Lower side guard for the left rear corner of an indoor truck.
- Datum: the truck's rear face, its centreline and the floor.
- Mounts on the edge of a 12 mm deck, 160 to 172 mm high. Its side edge is 227 mm off the centreline and its rear edge 5 mm ahead of the rear face, joined by a 29 mm corner radius. M5 threads sit in the side edge, 42 and 86 mm ahead of the rear face, 166 mm high.
- In front it meets another guard, whose end is 100.5 mm ahead of the rear face and whose outside is at 230 mm.
- Inward it ends at a frame plate, outside at 190 mm.
- A castor's mounting inside reaches out to 224 mm.
- A scanner's view starts above 175 mm; ramps need 15 mm of ground clearance.
- Must stand kicks and trolley knocks; 150 a year.

Feet and trolleys will hit this corner, so it is 3 mm S235 sheet, laser-cut, rolled round one corner and powder-coated. A pressing tool wouldn't pay at 150 a year.

The sheet's outside lies at 230 mm, flush with the guard in front, and its inside is 3 mm clear of the castor's mounting. It reaches from 20 to 175 mm above the floor, which keeps the ground clearance and stays below the scanner's view.

The corner has an inside radius of 24 mm against the deck's 29. The sheet therefore touches the deck only along its straight side edge, and a roll that is slightly off doesn't push it out. It stops 1 mm short of the front guard and 2 mm short of the frame plate. Two 5.5 mm holes take the M5 screws from outside, so it comes off by itself.

The model, in CadQuery:

```python
"""Far skirt."""

import cadquery as cq

CLEAR = {3: 3.4, 4: 4.5, 5: 5.5, 6: 6.6, 8: 9, 10: 11}  # ISO 273
PLATE, DECK = 10, 12
CHEEK_Y = 180
CHEEK_OUT = CHEEK_Y + PLATE
LOWER_DECK_Z = 160
SKIRT_T = 3
SKIRT_Y = 230
SKIRT_Z = (20, 175)
SKIRT_REAR_R = 27
SKIRT_SEAM = 100
SKIRT_GAP = 1

QUARTER_SCREWS = [(x, LOWER_DECK_Z + DECK / 2) for x in (42, SKIRT_SEAM - 14)]

front = SKIRT_SEAM - SKIRT_GAP / 2
quarter = (
    cq.Workplane("XY", origin=(0, 0, SKIRT_Z[0]))
    .moveTo(0, CHEEK_OUT + 2)
    .lineTo(0, SKIRT_Y - SKIRT_REAR_R)
    .tangentArcPoint((SKIRT_REAR_R, SKIRT_Y), relative=False)
    .lineTo(front, SKIRT_Y)
    .lineTo(front, SKIRT_Y - SKIRT_T)
    .lineTo(SKIRT_REAR_R, SKIRT_Y - SKIRT_T)
    .tangentArcPoint((SKIRT_T, SKIRT_Y - SKIRT_REAR_R), relative=False)
    .lineTo(SKIRT_T, CHEEK_OUT + 2)
    .close()
    .extrude(SKIRT_Z[1] - SKIRT_Z[0])
)

screw_holes = (
    cq.Workplane("XZ", origin=(0, SKIRT_Y, 0))
    .pushPoints(QUARTER_SCREWS)
    .circle(CLEAR[5] / 2)
    .extrude(SKIRT_T)
)

result = quarter.cut(screw_holes)
```
